Each terminal of a 32 A switch clamps one copper wire, 4 to 16 mm² and up to 5.3 mm across, against a fixed brass contact. We need the part that ties the clamping screw to that contact.

It sits in a plastic pocket 19.3 mm long, 11.2 wide and 8.6 high. Measure from the pocket's inner end, floor and centreline.

- **Contact:** a flat leg, 6.6 mm wide, stands from 4.2 to 5.7 mm along, over the full height.
- **Wire:** comes from above, beside the leg, and runs on below the floor.
- **Screw:** M5 x 0.8, lengthwise, 4.25 mm above the floor, entering from the outer end.
- **Pressure plate:** pushed by the screw; 6.8 mm wide, 2.9 deep. It must back off 5.5 mm from the leg.

The screw gets 2 N·m; take 2.4 kN. Keep that force out of the plastic. The air can be damp, −25 to +40 °C. We need 300,000 a year.

The screw's 2.4 kN tries to pull this part apart lengthwise, so it is a closed frame. Folded strip would put a seam in the load path. Drawn brass bar, 11 x 8.5 mm, is sawn to 19 mm, and doesn't rust in damp air. The tunnel is drilled and broached before tapping, which leaves the thread clean.

The tunnel's 10 mm length is 0.1 play, 1.5 leg, 5.5 wire and 2.9 plate. Its 7.2 mm width gives the plate 0.2 mm a side.

That leaves side walls of 1.9 mm: 2400 / (2 x 1.9 x 8.5) = 74 MPa in tension, before bending at the corners. The 4 mm back wall sees (2400 x 7.2 / 8) / (8.5 x 4² / 6) = 95 MPa with rigid ends, or 190 MPa with free ones. The nut end is 5 mm thick, for one diameter of thread.

Tightening draws the back wall 0.1 mm onto the leg. The outer end has 0.2 mm to the pocket, so the 2.4 kN stays out of the plastic.

The part in OpenSCAD (millimetres):

```openscad
// Terminal cage. The pocket's inner end is at x = 12, its floor at z = 40.5 and its centreline at y = 0.

$fn = 96;

CAGE_X = 12.1;
CAGE_Z = 40.5;
CAGE_W = 11;
CAGE_H = 8.5;
CAGE_BACK = 4;
TUNNEL_L = 10;
TUNNEL_W = 7.2;
TUNNEL_R = 0.5;
CAGE_NUT = 5;
CLAMP_D = 5;
CAGE_L = CAGE_BACK + TUNNEL_L + CAGE_NUT;
TUNNEL_X = CAGE_X + CAGE_BACK + TUNNEL_L / 2;
CLAMP_Z = CAGE_Z + CAGE_H / 2;
eps = 0.01;

module cage() {
    difference() {
        translate([0, 0, CAGE_Z])
            linear_extrude(CAGE_H)
                difference() {
                    translate([CAGE_X, -CAGE_W / 2])
                        square([CAGE_L, CAGE_W]);
                    translate([TUNNEL_X, 0])
                        offset(r = TUNNEL_R)
                            offset(delta = -TUNNEL_R)
                                square([TUNNEL_L, TUNNEL_W], center = true);
                }
        translate([CAGE_X + CAGE_L - CAGE_NUT - eps, 0, CLAMP_Z])
            rotate([0, 90, 0])
                cylinder(d = CLAMP_D, h = CAGE_NUT + 2 * eps);
    }
}

cage();
```
